This part closes the belt case at the back of a welding robot's elbow. A fixed-length belt links a hollow drive to a motor beside it. The datum is the hollow drive's axis, with X toward the motor's axis at 78.55 mm.

- Case: openings of 40 mm radius round the drive and 34 mm round the motor; its flat land reaches 54 and 48 mm.
- M5 threads in the land: (−46, 0), (−8, ±46). Pins of 5 mm: (18, ±46).
- A turning tube, 35 mm, passes through, with a 35 x 47 x 7 lip seal that must run true to it.
- The motor sits on a slide, held by M5 screws into the case at (69.55, ±41) and (115.55, ±18). It moves from −2 to +1 mm along X, and its 54.4 mm pulley passes through.
- The belt must be seen and plucked near (31, 30), through a plugged M20 x 1.5 hole.
- Belt pull up to 140 N; grease inside, dust outside. 800 a year.

The load is small; sealing and a true seal seat matter. I use 8 mm of 6061-T6, laser cut, with its seats and holes milled in one set-up so that seal and pins agree.

Eight millimetres hold the 7 mm seal in a 47 H7 seat and leave a 1 mm lip behind it, round a 40 mm hole that clears the tube. Two reamed 5 mm holes place the plate, since clearance holes would let the seal sit off the tube.

The outline follows the land, a taut line round radii of 54 and 48 mm. That keeps a 14 mm band for liquid sealant at both ends.

The motor's opening is a slot 56 mm wide and 59 mm long. The 54.4 mm pulley passes it with 0.8 mm each side, anywhere in the slide's 3 mm of travel. The seven M5 holes are plain 5.5 mm; four of them also hold the slide, so its screws reach the case and not just the plate. The M20 window is tapped straight into the plate.

CAD program (CadQuery, mm):

```python
"""J4 motor plate."""

import math
import cadquery as cq

LEAD = 0.5  # lead-in of seats and spigots
CLEARANCE = {3: 3.4, 4: 4.5, 5: 5.5, 6: 6.6, 8: 9, 10: 11, 12: 13.5}


def polar(radius, angle, x=0, y=0):
    return x + radius * math.cos(math.radians(angle)), y + radius * math.sin(math.radians(angle))


class Belt:
    """Its first pulley is the driven one, at the origin; the motor's lies along X."""

    def __init__(self, pitch, teeth, driven, driver, width):
        self.pitch = pitch
        self.teeth = teeth
        self.driven = driven
        self.driver = driver
        self.width = width

    def radii(self):
        return self.driven * self.pitch / math.tau, self.driver * self.pitch / math.tau

    def span(self):
        """Centre distance, and the angle of the runs."""
        (r1, r2), distance = self.radii(), self.teeth * self.pitch / 3
        for _ in range(20):
            a = math.asin((r1 - r2) / distance)
            distance = (self.teeth * self.pitch - r1 * (math.pi + 2 * a) - r2 * (math.pi - 2 * a)) / (2 * math.cos(a))
        return distance, a


J4_BELT = Belt(5, 70, 42, 35, 15)
J4_PLATE_T = 8
J4_MOTOR_Y = J4_BELT.span()[0]
J4_PLATE_SHAPE = [(0, 0, 54), (J4_MOTOR_Y, 0, 48)]
TUBE_D = 35
J4_SEAL = (35, 47, 7)
J4_PLATE_SCREWS = [(-46, 0), (-8, 46), (-8, -46)]
J4_DOWELS_D, J4_DOWELS = 5, [(18, -46), (18, 46)]  # they centre the lip seal
J4_SLIDE_TRAVEL = (-2, 1)  # the motor goes in 2 short of its place, and is drawn out to tension the belt
J4_SLIDE_SCREWS = [(J4_MOTOR_Y + u, way * v) for u, v in ((-9, 41), (37, 18)) for way in (1, -1)]
J4_WINDOW, J4_WINDOW_THREAD = (31, 30), 20  # the belt is seen and plucked through it

# the outline: two arcs and their common tangents
(x1, y1, r1), (x2, y2, r2) = J4_PLATE_SHAPE
normal = math.degrees(math.acos((r1 - r2) / (x2 - x1)))
plate = (
    cq.Workplane("XY")
    .moveTo(*polar(r1, -normal, x1, y1))
    .lineTo(*polar(r2, -normal, x2, y2))
    .threePointArc((x2 + r2, y2), polar(r2, normal, x2, y2))
    .lineTo(*polar(r1, normal, x1, y1))
    .threePointArc((x1 - r1, y1), polar(r1, -normal, x1, y1))
    .close()
    .extrude(J4_PLATE_T)
)

# seal seat, with a lead-in at its mouth
seat = (
    cq.Workplane("XY", origin=(0, 0, J4_PLATE_T - J4_SEAL[2]))
    .circle(J4_SEAL[1] / 2)
    .extrude(J4_SEAL[2])
)
lead_in = (
    cq.Workplane("XZ")
    .polyline([
        (0, J4_PLATE_T - LEAD),
        (J4_SEAL[1] / 2, J4_PLATE_T - LEAD),
        (J4_SEAL[1] / 2 + LEAD, J4_PLATE_T),
        (0, J4_PLATE_T),
    ])
    .close()
    .revolve(360, (0, 0), (0, 1))
)

travel = J4_SLIDE_TRAVEL[1] - J4_SLIDE_TRAVEL[0]
result = (
    plate.cut(seat)
    .cut(lead_in)
    .faces(">Z")
    .workplane(origin=(0, 0, 0))
    .pushPoints([(0, 0)])
    .hole(TUBE_D + 5)
    # the motor's pulley passes through
    .pushPoints([(J4_MOTOR_Y + sum(J4_SLIDE_TRAVEL) / 2, 0)])
    .slot2D(travel + 2 * 28, 2 * 28)
    .cutThruAll()
    # window
    .pushPoints([J4_WINDOW])
    .hole(J4_WINDOW_THREAD)
    # dowel holes
    .pushPoints(J4_DOWELS)
    .hole(J4_DOWELS_D)
    # screw holes
    .pushPoints(J4_PLATE_SCREWS + J4_SLIDE_SCREWS)
    .hole(CLEARANCE[5])
)
```
